On the side of a welding cart, up to eight filler-rod tubes stand on end in a tray, 20 kg in all. Loose brushes and tips will land in it too.

It bolts to the outer face of the side panel with three M8 bolts in a level row, 155 mm apart, with the nuts inside the cart. The middle bolt is the datum. A rack higher up sets where the tubes stand: their centres are 25 to 71 mm out from the panel, and from 0 to 155 mm toward the handle end.

The cart's width limit leaves 170 mm out from the panel, and the rear wheel begins 436 mm behind the datum. We build 1,000 a year, and each has one tray.

Tubes and small tools both need a floor with a rim, so the tray is a shallow box of 2 mm mild steel, 408 x 120 mm with 42 mm walls. It is laser cut, folded up on four sides and powder coated. Above the bends, the corners close to a 0.5 mm seam without any welding. The bend relief below the seam leaves a hole about 4 mm across at each corner of the floor. Tubes stay in, but a loose 3.2 mm rod can drop through, so loose rods belong in their tubes.

The length takes all three bolts with about 50 mm beyond the outer ones. The tubes fill less than half of it, which leaves the rest for loose items.

The bolts lie 23 mm above the bend at the floor. If all 200 N stood in the outermost row, 71 mm out, the tray would pivot there and pull 200 x 71 / 23 / 3, or about 206 N, on each bolt. That is little for M8.

The bolt holes are 9.5 mm square, in the wall at the panel. Carriage bolts show only smooth domed heads inside the tray.

The part in CadQuery (millimetres):

```python
"""Side tray.

The origin is the middle of the floor's underside, with x toward the handle end, y toward the panel and z up.
The datum, the middle bolt, crosses the panel's face at (0, 60, 27).
tray_z and tray_floor are the heights of the bolts and of the tray's underside above the ground.
"""

import cadquery as cq

t = 2
bend_r = 2
relief = 2
seam = 0.5
square_hole = 9.5
fitting_pitch = 155
tray_z = 217
tray_l, tray_w, tray_h, tray_floor = 408, 120, 42, 190
fitting_xs = (-fitting_pitch, 0, fitting_pitch)


def channel(plane, width, legs, length, r=bend_r):
    """A web whose outer face lies on the plane's x axis, and two legs along y."""
    x, bend = width / 2, r + t
    return (
        cq.Workplane(plane)
        .moveTo(-x, legs)
        .vLineTo(bend)
        .tangentArcPoint((-x + bend, 0), relative=False)
        .hLineTo(x - bend)
        .tangentArcPoint((x, bend), relative=False)
        .vLineTo(legs)
        .hLineTo(x - t)
        .vLineTo(bend)
        .tangentArcPoint((x - bend, t), relative=False)
        .hLineTo(-x + bend)
        .tangentArcPoint((-x + t, bend), relative=False)
        .vLineTo(legs)
        .close()
        .extrude(length / 2, both=True)
    )


def pan(length, width, depth, r=bend_r):
    """Four edges folded up, relieved and nearly closed at the corners."""
    stop = t + r + relief
    sheet = (
        channel("YZ", width, depth, length - 2 * stop, r)
        .union(channel("XZ", length, depth, width - 2 * stop, r))
        .edges("|Z")
        .filter(lambda e: e.Center().z < t)
        .fillet(0.75 * relief)
    )
    long_walls = (
        cq.Workplane("XY", origin=(0, 0, stop))
        .rarray(1, width - t, 1, 2)
        .rect(length, t)
        .extrude(depth - stop)
    )
    short_walls = (
        cq.Workplane("XY", origin=(0, 0, stop))
        .rarray(length - t, 1, 2, 1)
        .rect(t, width - 2 * (t + seam))
        .extrude(depth - stop)
    )
    return sheet.union(long_walls).union(short_walls)


fitting_holes = (
    cq.Workplane("XZ", origin=(0, tray_w / 2, tray_z - tray_floor))
    .pushPoints([(x, 0) for x in fitting_xs])
    .rect(square_hole, square_hole)
    .extrude(2 * t, both=True)
)

result = pan(tray_l, tray_w, tray_h).cut(fitting_holes)
```
